A tracked washing robot carries each track between two upright plates. This part holds the plates apart and in line.

- The plates are 6 mm thick, with 88 mm between their facing sides.
- Four of the six parts sit in reamed 9.0 mm holes and must keep the plates aligned for a shaft that runs across. The other two sit in 9.4 mm holes and locate nothing.
- An M6 screw with a washer enters from outside each plate. At one of the two plates it also clamps a 2 mm sheet wall, which lies between washer and plate. Its tip reaches up to 8.4 mm past the plate's facing side.
- A flanged roller, 45 mm across, turns on a parallel axis 30.3 mm away.
- Worst load: 1.7 kN pulling the plates apart, taken by one part alone.
- Wet outdoor use.
- 1,200 a year.

Spacing and aligning are two jobs, so the bar has a shoulder for one and a spigot for the other. It is turned from 6061 bar, 12 mm across, with 88 mm between shoulders. That leaves 1.8 mm to the roller's flange.

The spigots are 8.98 mm, for 0.02 mm of play in the reamed holes. They are 5.5 mm long in a 6 mm plate, so the washer clamps the plate, directly or through the sheet, and doesn't bear on the spigot's end. The same bar fits the looser holes, so there is only one kind.

Each end is tapped M6, 16 mm deep from the spigot's tip. That reaches 10.5 mm past the shoulder, beyond the longest screw. Round the thread the spigot keeps π/4 × (8.98² − 6²) = 35 mm², so 1.7 kN gives 49 MPa. Small chamfers lead the spigots into their holes.

The part in CadQuery (millimetres):

```python
"""Tie bar."""

import cadquery as cq

PITCH = {3: 0.5, 4: 0.7, 5: 0.8, 6: 1.0, 8: 1.25, 10: 1.5}  # ISO metric coarse
LEAD_IN = 0.3
PLATE = 6  # thickness of the two plates
INNER_Y, OUTER_Y = 150, 250  # inner face of the inner plate, outer face of the outer plate
SPAN = OUTER_Y - INNER_Y - 2 * PLATE
TIE_D = 12
TIE_TAP = 16
TIE_SPIGOT, TIE_SPIGOT_L, TIE_PLAY = 9, 5.5, 0.02  # in reamed holes, four of the six bars keep the plates in line


def tapped_hole(d, depth):
    """A blind tapped hole that goes down from the origin, with its pilot and the drill's point."""
    pitch = PITCH[d]
    core, drilled = d - pitch, depth + 3 * pitch
    return (
        cq.Workplane("XZ")
        .polyline([(0, -drilled - 0.3 * core), (core / 2, -drilled), (core / 2, -depth), (d / 2, -depth), (d / 2, 0), (0, 0)])
        .close()
        .revolve(360, (0, 0, 0), (0, 1, 0))
    )


spigot = (
    cq.Workplane("XY", origin=(0, 0, -TIE_SPIGOT_L))
    .circle((TIE_SPIGOT - TIE_PLAY) / 2)
    .extrude(SPAN + 2 * TIE_SPIGOT_L)
    .faces("<Z or >Z")
    .edges()
    .chamfer(LEAD_IN)
)
hole = tapped_hole(6, TIE_TAP)
bar = (
    cq.Workplane("XY")
    .circle(TIE_D / 2)
    .extrude(SPAN)
    .faces("<Z or >Z")
    .edges()
    .chamfer(LEAD_IN)
    .union(spigot)
    .cut(hole.translate((0, 0, SPAN + TIE_SPIGOT_L)))
    .cut(hole.mirror("XY").translate((0, 0, -TIE_SPIGOT_L)))
)

result = bar
```
